This part takes up play between a sliding block and the vertical steel T-rail of a tyre changer. Datum: the block's mounting face and the rail's middle.

- The rail's head is 34 mm wide, with 3.5 mm corner radii; its front face lies 20 mm from the mounting face.
- The block is ductile iron, 32 mm long along the rail. Its slot floor lies 10.5 mm from the mounting face at the rail's middle and rises 1 in 10 to the right. The slot runs from 24 mm left to 17 mm right, with 3.5 mm corner radii.
- Two 4 mm push pins come from the left, 14.65 mm from the mounting face, 10 mm below and 11.5 mm above the block's middle. Only one is pushed: the lower one in one block, the upper one in the other.
- From its set position the part must move 3 mm right for wear and 2 mm left for fitting.
- It presses on the greased rail with up to 4 kN while sliding slowly. A sideways pull can raise this to about 8 kN near one edge.
- Quantity: 600 a year.

The sloping floor calls for a wedge of the same 1 in 10. Moving it 3 mm takes up 0.3 mm of wear; drawing it back 2 mm opens the slot by 0.2 mm for fitting.

Phosphor bronze runs well on greased steel and wears before the rail does. The wedge reaches from 21 mm left to 13 mm right, so it covers 26.5 mm of the flat between the rail's round corners: 4,000 N / (26.5 × 32) = 4.7 MPa. With 8 kN on a third of that face it is 28 MPa, which the bronze bears.

It is milled on end from bar, with both wedge faces cut in one pass so that their angle is true. The left heel has a 3 mm chamfer and the right corner a 3.5 mm one, to keep it off the slot's round corners at both ends of its travel. With the wedge drawn back 2 mm, the heel's edge lies 20 mm left, and the slot's round begins at 20.15 mm. A 2.5 mm chamfer would put that edge 20.5 mm left, where the round lifts it by 0.02 mm. Two blind holes, 8 mm deep and 4.03 mm across, take the push pins. The flat floor behind the pushed pin carries the push, and the 0.03 mm leaves room for retaining compound. With two holes, the same part serves both blocks.

The part in CadQuery (millimetres):

```python
"""Rail gib. A 1 in 10 wedge. The adjuster drives it up its floor by a push pin, until the rail runs between it and the block's lips with 0.03 of play."""

import cadquery as cq

MID_PLATE = 6.35
BOND_GAP = 0.03
CLEVIS_BACK = 170
CARRIAGE_BACK = CLEVIS_BACK + MID_PLATE
RAIL_R = 3.5
RAIL_STAND = 20
GIB_LEFT = -21
GIB_RIGHT = 13
GIB_H = 35
GIB_FLOOR = 10.5
GIB_TAPER = 0.1
GIB_HEEL = 3  # clears the slot's round corner with the gib drawn back 2
PUSH_PIN_D = 4
PUSH_PIN_DEPTH = 8
PUSH_PIN_ZS = (-10, 11.5)
ADJUSTER_Y = 191
PUSH_PIN_Y = ADJUSTER_Y - CARRIAGE_BACK


def gib_floor(x):
    return x, GIB_FLOOR + GIB_TAPER * x


heel, corner = gib_floor(GIB_LEFT + GIB_HEEL), gib_floor(GIB_RIGHT - RAIL_R)

piece = (
    cq.Workplane("XY")
    .polyline([
        (GIB_LEFT, heel[1] + GIB_HEEL),
        heel,
        corner,
        (GIB_RIGHT, corner[1] + RAIL_R),
        (GIB_RIGHT, RAIL_STAND),
        (GIB_LEFT, RAIL_STAND),
    ])
    .close()
    .extrude(GIB_H / 2, both=True)
)

push_pin_bores = (
    cq.Workplane("YZ")
    .workplane(offset=GIB_LEFT)
    .pushPoints([(PUSH_PIN_Y, z) for z in PUSH_PIN_ZS])
    .circle((PUSH_PIN_D + BOND_GAP) / 2)
    .extrude(PUSH_PIN_DEPTH)
)

result = piece.cut(push_pin_bores)
```
